Pressing this bushing 3.5 mm into the nose of a tap chuck frees the tap. Measured from the nose face (26 to 33.5 mm across), it slides in a 24 mm bore, 27 mm deep, around a 14 mm tap shank, and carries six 6 mm balls, centred 8.45 mm deep on a 10 mm radius when they grip, which must move 0.52 mm outwards on release, stay in when the tap is out, and draw inside the bore for fitting. They wedge between the shank and a cone in the bore, which is 25.3 mm across at 6 mm deep and widens inwards by 9 degrees a side. An 18 mm spring, 14 mm long in place, returns it from the bore's floor with 15 to 20 N; a snap ring of 2 mm wire, 22.3 mm inside and centred 17 mm deep, can open to 24.2 mm, and must let the bushing in, stop it when empty, and let levers draw it out for cleaning among chips and oil. The shop needs 3,000 a year.

I turn it from 42CrMo4, drill the ball holes in a jig, harden it right through, phosphate it and grind it. A hard case would go through the thin lips.

The cage is 23.95 mm across and ends flush with the nose face when gripping, which keeps chips out. A 20 mm stem, 3.5 mm long, sets the stroke, and the 29.5 mm flange lands on the nose.

The ball holes are 6.2 mm and narrow to 5.5 mm at a radius of 7.6 mm. The balls cannot fall through, yet they retreat to 23.6 mm across. Six holes leave 1.7 mm between them at the 14.1 mm bore.

The tail starts at 21 mm, inside the ring, and widens over 2.5 mm to open it. Behind comes a 45 degree shoulder, which stops on the ring but lets levers force it open, then a 22 mm waist long enough for the stroke. An 18.6 mm counterbore, 10 mm deep, centres the spring and leaves a 1.2 mm wall at the tail's end.

CAD program (build123d, mm):

```python
"""Release bushing. z = 0 is the end of its tail, and z rises to the flange; when gripping, the nose face is at z = 23.

NOSE_Z, FLOOR_Z, CONE_TOP, BALL_Z and BUSHING_Z are heights in the whole chuck, whose nose face is at 158.
"""

from math import cos, radians, tan
from build123d import *

NOSE_Z = 158
EDGE = 0.5
ROOT_R = 0.5
SHANK_D = 14
BORE_D, FLOOR_Z = 24, NOSE_Z - 27
CONE_D = 25.3
CONE_TOP = NOSE_Z - 6
CONE_ANGLE = 9
CONE_SLOPE = tan(radians(CONE_ANGLE))
BALLS, BALL_D = 6, 6
BALL_CIRCLE_R = (SHANK_D + BALL_D) / 2
BALL_Z = CONE_TOP - (BALL_CIRCLE_R + BALL_D / 2 / cos(radians(CONE_ANGLE)) - CONE_D / 2) / CONE_SLOPE
BALL_WAYS = [Vector(1, 0, 0).rotate(Axis.Z, 360 / BALLS * k) for k in range(BALLS)]
SPRING_D = 18
SPRING_L = 14
STROKE = 3.5
FLANGE_D, FLANGE_T, STEM_D = 29.5, 4, 20
CAGE_D, CAGE_L = BORE_D - 0.05, 23  # runs in grease, and fills the bore up to the nose face
TAIL_D, TAIL_LEAD, TAIL_L = 21, 2.5, 4.1
WAIST_D, WAIST_TOP = 22, 10.7
WAIST_Z, FLANGE_Z = TAIL_L + (CAGE_D - WAIST_D) / 2, CAGE_L + STROKE
BUSHING_BORE = SHANK_D + 0.1
BUSHING_L, BUSHING_Z = FLANGE_Z + FLANGE_T, NOSE_Z - CAGE_L
SEAT_D, SEAT_R, SEAT_L = SPRING_D + 0.6, 0.4, FLOOR_Z + SPRING_L - BUSHING_Z  # spring seat
POCKET_D, LIP_D, LIP_R, POINT_ANGLE = 6.2, 5.5, 7.6, 118  # ball holes with a retaining lip
POCKET_Z = BALL_Z - BUSHING_Z + (POCKET_D - BALL_D) / 2


def point_l(d, angle):
    """Length of a drill's point."""
    return d / 2 / tan(radians(angle / 2))


def radii(profile):
    return [(d / 2, z) for d, z in profile]


profile = [
    (SEAT_D, 0), (TAIL_D, 0), (CAGE_D, TAIL_LEAD), (CAGE_D, TAIL_L), (WAIST_D, WAIST_Z), (WAIST_D, WAIST_TOP),
    (CAGE_D, WAIST_TOP), (CAGE_D, CAGE_L), (STEM_D, CAGE_L), (STEM_D, FLANGE_Z),
    (FLANGE_D, FLANGE_Z), (FLANGE_D, BUSHING_L), (BUSHING_BORE, BUSHING_L), (BUSHING_BORE, SEAT_L), (SEAT_D, SEAT_L),
]
with BuildPart() as bushing:
    with BuildSketch(Plane.XZ) as section:
        Polygon(*radii(profile), align=None)
        chamfer(section.vertices().group_by(Axis.X)[-1], EDGE)
        chamfer(section.vertices().sort_by_distance((0, BUSHING_L))[0], EDGE)
        fillet(section.vertices().filter_by(lambda v: 2 * v.X in (STEM_D, WAIST_D)), ROOT_R)
        fillet(section.vertices().sort_by_distance((SEAT_D / 2, SEAT_L))[0], SEAT_R)
    revolve(axis=Axis.Z)
    # Ball holes
    with Locations(*[Plane(way * LIP_R + (0, 0, POCKET_Z), z_dir=way) for way in BALL_WAYS]):
        Cylinder(LIP_D / 2, BALL_D, mode=Mode.SUBTRACT)
        lip = point_l(POCKET_D - LIP_D, POINT_ANGLE)
        with Locations((0, 0, lip / 2)):
            Cone(LIP_D / 2, POCKET_D / 2, lip, mode=Mode.SUBTRACT)
        with Locations((0, 0, lip + BALL_D / 2)):
            Cylinder(POCKET_D / 2, BALL_D, mode=Mode.SUBTRACT)

result = bushing.part
```
